The back of a prosthetic hand needs a cover over its electronics, 300 a year. x runs from the wrist to the fingers and z out of the back. The cover meets a metal frame and a palm cover at z -2, and M2.5 screws come up 4 mm past that plane at (12, ±13) and (59, ±13). Along the sides a lip of the palm cover rises 2.4 mm past the plane, just inside the cover's wall. At the wrist it closes round a 46 mm flange that ends at x 3, behind a bright rim of 50 mm. At the knuckles the hand is 90 mm wide and 22 high above the axis. There an arched band follows, 330 mm in radius and starting at x 66.8 in the middle, with a lip that reaches 2.4 mm back from its edge, under the cover. Leads inside rise to z 20 near the wrist. It must withstand knocks, keep out drips once sealed, and come off for repairs.

The skin changes from nearly round at the wrist to a flat oval at the knuckles, and the inside needs bosses that grow from the wall. At 300 a year I print it in PA12, which is tough and needs no mould, and paint it.

The wall is 1.6 mm. Four bosses of 7 mm stand on the plane z -2 and end inside the wall, so none shows outside. Each has a 3.5 mm hole, 5.5 deep, for a brass M2.5 insert, because threads cut in nylon would wear when the hand is opened for repairs.

The wrist opening is 46.6 mm, 0.3 a side more than the flange, which leaves room for a bead of sealant. The front edge is an arc of 330 mm radius at x 66.3, half a millimetre from the band, so printing scatter doesn't make the two touch. The band's lip lies under this edge and carries the sealant.

CAD program (CadQuery, mm):

```python
"""Back shell."""

import math
import cadquery as cq

PRINT_PLAY = 0.15
PALM_ROWS = [(1, -24.8, 24.8, -24.8, 24.8, 2, 0), (4, -27.6, 27.6, -25.6, 25.8, 2, 0), (10, -33, 33, -25.4, 26.4, 2.2, 0.5), (19, -37.8, 37.8, -24, 26, 2.6, 1.5), (31, -41.3, 41.3, -21.5, 24.8, (3.3, 3), 2.5),
             (47, -43.6, 43.6, -18.4, 23.4, (4.4, 3.6), 3), (63, -44.8, 44.8, -16.2, 22.2, (5.6, 4.2), 3), (78, -45, 45, -15.8, 21.2, (6.6, 4.6), 3), (90, -45, 45, -15, 20.6, (7, 4.6), 3)]
SEAM_X = 66.3
SEAM_R = 330
SHELL_WALL = 1.6
FLOOR_Z = (-5, -2)
WALL_X = (3, 8)
SHELL_SCREWS = [(12, -13), (12, 13), (59, -13), (59, 13)]
BOSS_D = 7
PLUG_FLANGE_D = 46


def section(y0, y1, z0, z1, n, mid, x=0):
    """The outline across X: y0 to y1 wide at height mid, z0 to z1 high. n: 2 an ellipse, 6 nearly square; (above, below) if they differ."""
    y, half, edges = (y0 + y1) / 2, (y1 - y0) / 2, []
    for high, power in zip((z1 - mid, z0 - mid), n if isinstance(n, tuple) else (n, n)):
        turns = [k * math.pi / 400 for k in range(401)]
        rise = [abs(math.sin(t)) ** (2 / power) if 0 < k < 400 else 0 for k, t in enumerate(turns)]
        fine = [cq.Vector(x, y + half * math.copysign(abs(math.cos(t)) ** (2 / power), math.cos(t)), mid + high * r) for t, r in zip(turns, rise)]
        run = [0]
        for a, b in zip(fine, fine[1:]):
            run.append(run[-1] + (b - a).Length)
        points = [fine[0]]
        for k in range(1, 12):
            s = run[-1] * k / 12
            i = sum(r <= s for r in run) - 1
            points.append(fine[i] + (fine[i + 1] - fine[i]) * ((s - run[i]) / (run[i + 1] - run[i])))
        points.append(fine[-1])
        ways = [cq.Vector(0, 0, way * high).normalized() * (run[-1] / 12) for way in (1, -1)]
        edges.append(cq.Edge.makeSpline(points, tangents=ways, parameters=list(range(13)), scale=False))
    return cq.Wire.assembleEdges(edges)


def even(rows, count):
    """Rows at even steps, on curves that pass through the given ones and never overshoot them."""
    flat = [(*r[:5], *(r[5] if isinstance(r[5], tuple) else (r[5], r[5])), r[6]) for r in rows]
    steps = [math.hypot(b[0] - a[0], max(abs(v - u) for u, v in zip(a[1:5], b[1:5]))) for a, b in zip(flat, flat[1:])]
    rates = [[(v - u) / h for u, v in zip(a, b)] for a, b, h in zip(flat, flat[1:], steps)]
    slopes = [rates[0], *([2 * p * q / (p + q) if p * q > 0 else 0 for p, q in zip(a, b)] for a, b in zip(rates, rates[1:])), rates[-1]]
    out = []
    for i in range(count):
        s, k = i * sum(steps) / (count - 1), 0
        while k < len(steps) - 1 and s > steps[k]:
            s, k = s - steps[k], k + 1
        t, h = s / steps[k], steps[k]
        r = [(1 + 2 * t) * (1 - t) ** 2 * a + t * (1 - t) ** 2 * h * p + t * t * (3 - 2 * t) * b + t * t * (t - 1) * h * q for a, b, p, q in zip(flat[k], flat[k + 1], slopes[k], slopes[k + 1])]
        out.append((*r[:5], (r[5], r[6]), r[7]))
    return out


def body(rows, wall=0.0, count=20):
    """A smooth solid along X through rows (x, y0, y1, z0, z1, n, mid). With wall: the room inside, open at both ends."""
    if wall:
        near = [(rows[max(k - 1, 0)], rows[min(k + 1, len(rows) - 1)]) for k in range(len(rows))]
        rows = [(r[0], *(r[i] + wall * math.hypot(1, (b[i] - a[i]) / (b[0] - a[0])) * (1 if i % 2 else -1) for i in range(1, 5)), *r[5:]) for r, (a, b) in zip(rows, near)]
        rows = [(rows[0][0] - 0.3, *rows[0][1:]), *rows[1:-1], (rows[-1][0] + 0.3, *rows[-1][1:])]
    return cq.Workplane(obj=cq.Solid.makeLoft([section(*r[1:], x=r[0]) for r in even(rows, count)]))


def palm_form(wall=0.0):
    return body(PALM_ROWS, wall)


def behind(x, radius, z=(-40, 40)):
    """All that lies on the wrist's side of an arched edge, between two heights."""
    start, middle, end = ((x - radius + math.sqrt(radius**2 - y**2), y) for y in (-60, 0, 60))
    return (
        cq.Workplane("XY", origin=(0, 0, z[0]))
        .moveTo(*start)
        .threePointArc(middle, end)
        .lineTo(-5, 60)
        .lineTo(-5, -60)
        .close()
        .extrude(z[1] - z[0])
    )


def bosses(places, z):
    """Screw bosses between two heights, ending inside the shell's wall."""
    return (
        cq.Workplane("XY", origin=(0, 0, z[0]))
        .pushPoints(places)
        .circle(BOSS_D / 2)
        .extrude(z[1] - z[0])
        .intersect(palm_form(SHELL_WALL / 2))
    )


def wrist_mouth():
    return cq.Workplane("YZ").circle(PLUG_FLANGE_D / 2 + 2 * PRINT_PLAY).extrude(WALL_X[0] + 0.3)


# heat-set insert M2.5
inserts = cq.Workplane("XY", origin=(0, 0, FLOOR_Z[1])).pushPoints(SHELL_SCREWS).circle(3.5 / 2).extrude(5.5)

shell = (
    palm_form()
    .intersect(behind(SEAM_X, SEAM_R, (FLOOR_Z[1], 40)))
    .cut(palm_form(SHELL_WALL))
    .cut(wrist_mouth())
    .union(bosses(SHELL_SCREWS, (FLOOR_Z[1], 40)))
    .cut(inserts)
)

result = shell
```
